A drone's front camera, 19 mm wide, hangs between two upright walls that stand between decks 30 mm apart; 200 walls are needed a year. Measured back from the decks' front edge, which nothing may pass, each deck has slots of 1.3 x 4.9 mm centred at 4.2 and 14.2 mm, the camera's M2 side screw lies at 17.5 mm, and a 2.6 mm thick cover with tabs 8 mm high enters the wall at 7 mm, the last two at mid-height. The upper deck is 1.6 mm thick and comes down last, and a hard landing draws about 3.5 N through each screw.

At 3.5 N a thin wall is ample, and the 1.3 mm slots ask for 1 mm sheet with play for paint. I rout it from FR4, 20.5 mm long and 30 mm high. It starts 0.25 mm behind the decks' front edge and ends 2.1 mm past the camera's screw hole, which is 2.2 mm.

Two tabs at the top and two at the bottom fix its direction as well as its place. They are 4 mm long and 1.4 mm high, within the upper deck's thickness, and bevelled on both faces so that the deck finds them. Round reliefs at their roots let the shoulders seat.

The window for the cover is 3.1 x 8.9 mm: 0.5 mm of play on its thickness, and extra height for the cutter's round corners. Everything is symmetrical about mid-height and the bevels are on both faces, so one piece serves left and right.

The part in OpenSCAD (millimetres):

```openscad
// Cheek: one of the two walls beside the camera, lying flat. From the wall's middle, x runs back and y runs up.
// The places along the drone, such as CHEEK_Y, count from the drone's middle, with the decks' front edge at -94.5.

$fn = 96;

PLATE_GAP = 30;
M2_CLEAR = 2.2;
LEAD_IN = 0.3;  // on the corners of the tabs
PANEL_T = 1;
TAB_L = 4;
TAB_H = 1.4;
TAB_BEVEL = [0.3, 30];  // depth and angle on both faces, so that a slot catches a tab 0.45 off its place
SLOT_RUNOUT = 0.9;  // a slot is longer than its tab by its round corners
CUTTER_R = 0.55;  // corners of slots and reliefs at the roots of tabs
CHEEK_Y = -84;
CHEEK_L = 20.5;
CHEEK_TABS_Y = [-90.3, -80.3];
CAMERA_Y = [-82, -72];
BEZEL_Y = -87.5;
BEZEL_T = 2.6;
BEZEL_TAB_L = 8;
BEZEL_PLAY = 0.5;  // of its tabs in the cheeks' round-cornered slots
CAMERA_SCREW_Y = (CAMERA_Y[0] + CAMERA_Y[1]) / 2;
TAB_END = PLATE_GAP / 2 + TAB_H;
eps = 0.01;

// A panel as high as the gap between the plates, with tabs above and below, relieved at their roots and bevelled at their ends.
module tabbed_panel(length, tabs, tab_length) {
    roots = [for (x = tabs, side = [-1, 1]) x + side * (tab_length / 2 + CUTTER_R)];
    depth = TAB_BEVEL[0];
    run = depth / tan(TAB_BEVEL[1]);
    difference() {
        linear_extrude(PANEL_T) {
            difference() {
                square([length, PLATE_GAP], center = true);
                for (x = roots, y = [-1, 1])
                    if (abs(x) < length / 2)
                        translate([x, y * PLATE_GAP / 2]) circle(CUTTER_R);
            }
            for (x = tabs)
                translate([x, 0]) hull() {
                    square([tab_length, 2 * (TAB_END - LEAD_IN)], center = true);
                    square([tab_length - 2 * LEAD_IN, 2 * TAB_END], center = true);
                }
        }
        for (end = [-1, 1], side = [[0, 1], [PANEL_T, -1]]) {
            face = side[0];
            way = side[1];
            rotate([90, 0, 90])
                linear_extrude(2 * length, center = true)
                    polygon([
                        [end * (TAB_END - 2 * run), face - way * depth],
                        [end * (TAB_END + run), face - way * depth],
                        [end * (TAB_END + run), face + way * 2 * depth]
                    ]);
        }
    }
}

module rounded_rectangle(size, r) {
    offset(r = r) offset(delta = -r) square(size, center = true);
}

difference() {
    tabbed_panel(CHEEK_L, [for (y = CHEEK_TABS_Y) y - CHEEK_Y], TAB_L);
    translate([BEZEL_Y - CHEEK_Y, 0, -eps])
        linear_extrude(PANEL_T + 2 * eps)
            rounded_rectangle([BEZEL_T + BEZEL_PLAY, BEZEL_TAB_L + SLOT_RUNOUT], CUTTER_R);
    translate([CAMERA_SCREW_Y - CHEEK_Y, 0, -eps])
        cylinder(h = PANEL_T + 2 * eps, r = M2_CLEAR / 2);
}
```
